We need the middle of a vacuum valve's body: the wall that joins its three flanges and keeps the atmosphere out. Take its lower end and vertical axis as datum.

- A flange closes each end. Both have a locating lip 60.1 mm in bore, and they stand 44.5 mm apart. Their weld ends will be made as thick as your wall.
- A side port joins at 25.5 mm up, square to the axis. Its foot is round, 30 mm in diameter, and must end flush with your inner face.
- Inside, a 44 mm disc moves up and down, and gas needs at least 5 mm all round it.

Outside pressure is 1 bar against vacuum. The body is baked at 150 °C and may leak no more than 1e-9 mbar l/s of helium. We make 1,500 a year and can't form tube ourselves.

A plain length of 304L tube does this job, 60 mm outside with a 1.5 mm wall. The 57 mm bore leaves 6.5 mm round the moving disc. Strength doesn't set the wall: 0.1 MPa x 30 / 1.5 = 2 MPa. It is chosen as a stock thickness that one weld pass can penetrate without a filler rod.

The tube is sawn and faced to 44.5 mm, with square ends, because the flanges' lips do the centring. They leave only 0.1 mm of play, and ordinary stock tube can be some 0.3 mm over or under size. So the tube must be ordered with its outside held between 59.9 and 60.0 mm, out-of-roundness included, or it may not enter the lips.

A collar pulled out of the wall would need forming equipment. Instead a single round window is milled through one side, 25.5 mm up. It is 30.1 mm across, which leaves 0.1 mm of play on the port's foot: enough to slide in, and close enough to fuse. The 304L grade is low in carbon and suits welding.

The model, in build123d:

```python
"""Shell."""

from build123d import *

SHELL_D, WALL = 60, 1.5
SHELL_Z, SHELL_H = 15, 44.5
SIDE_Z = 40.5
COLLAR_X = 33.5
COLLAR_D = 30  # the collar is cut on the side flange and welded into the shell, not pulled from it
BEAD_PLAY = 0.1
UP = (Align.CENTER, Align.CENTER, Align.MIN)
SIDE_PORT = Plane.YZ.shift_origin((0, 0, SIDE_Z - SHELL_Z))


def sleeve(outside, inside, length):
    with BuildPart() as tube:
        Cylinder(outside / 2, length, align=UP)
        Hole(inside / 2)
    return tube.part


with BuildPart() as shell:
    add(sleeve(SHELL_D, SHELL_D - 2 * WALL, SHELL_H))
    with BuildSketch(SIDE_PORT):
        Circle((COLLAR_D + BEAD_PLAY) / 2)
    extrude(amount=COLLAR_X, mode=Mode.SUBTRACT)

result = shell.part
```
